Please close the slot where a motor's wires enter its driver compartment. The slot is 13 mm wide and 3.6 mm high, through a 6.5 mm aluminium wall, and open on one side until a flat lid closes it. Take the lid's inner face and the slot's middle as datum. Three silicone leads of 2.2 mm lie on the lid at -0.7, 1.6 and 3.9 mm from the middle; two wires of 0.4 mm lie at -4.5 and -3.7 mm. All five are already soldered at both ends when they go in, and the lid comes off for service. The seal must keep out light dust, stop the wires from chafing, and stand 80 °C and traces of grease. We use 1,500 a year.

Since the wires are soldered at both ends, they can't be threaded through holes. The grommet is therefore open toward the lid: the wires are laid in, and the lid closes it.

A flat profile is enough, so I die-cut it from 3 mm NBR sheet, which withstands grease and needs no mould. It is 13 mm wide to fill the slot and 4.1 mm high, so the lid squeezes it by 0.5 mm.

One notch of even depth would leave the thin wires loose, so it is stepped. The part for the three leads is 6.8 mm wide and 2 mm deep, 0.2 mm less than a lead, which presses them against the lid. Beside it a step only 0.4 mm deep takes the two thin wires, and the squeeze shuts it on them. The four outer corners and the two at the bottom of the deep notch are rounded to 0.5 mm; the others stay sharp.

The part in build123d (millimetres):

```python
"""Cover grommet. y = 0 is the lid's inner face, and the slot's middle lies at x = -4.1; the notches' x values are given before LEAD_SHIFT."""

from build123d import *

LID_T = 1.6
LEAD_SLOT_W, LEAD_SLOT_X, LEAD_SLOT_H = 13, -4.1, 5.2
PHASE_X = -2.5
LEAD_D = 2.2
THIN_LEAD_D = 0.4
LEAD_PITCH = 2.3
LEAD_X = 0.5
THIN_LEAD_X = (-5.6, -4.8)
LEAD_SHIFT = PHASE_X - LEAD_X
PHASE_NOTCH = (LEAD_X - LEAD_PITCH - LEAD_D / 2, LEAD_X + LEAD_PITCH + LEAD_D / 2, LEAD_D - 0.2)  # from x, to x, depth
THIN_NOTCH = (THIN_LEAD_X[0] - 0.5, PHASE_NOTCH[0], THIN_LEAD_D)  # the lid's squeeze shuts it
GROMMET_T = 3
GROMMET_SQUEEZE = 0.5
GROMMET_CORNER_R = 0.5


def cover_grommet_outline():
    """It fills the leads' slot, and presses all five to the lid."""
    with BuildSketch() as outline:
        with Locations((LEAD_SLOT_X, 0)):
            Rectangle(LEAD_SLOT_W, LEAD_SLOT_H - LID_T + GROMMET_SQUEEZE, align=(Align.CENTER, Align.MIN))
        fillet(outline.vertices(), GROMMET_CORNER_R)
        for x0, x1, depth in (PHASE_NOTCH, THIN_NOTCH):
            with Locations((x0 + LEAD_SHIFT, 0)):
                Rectangle(x1 - x0, depth, align=Align.MIN, mode=Mode.SUBTRACT)
        fillet([v for v in outline.vertices() if abs(v.Y - PHASE_NOTCH[2]) < 1e-3], GROMMET_CORNER_R)
    return outline.sketch


with BuildPart() as grommet:
    extrude(cover_grommet_outline(), amount=GROMMET_T)

result = grommet.part
```
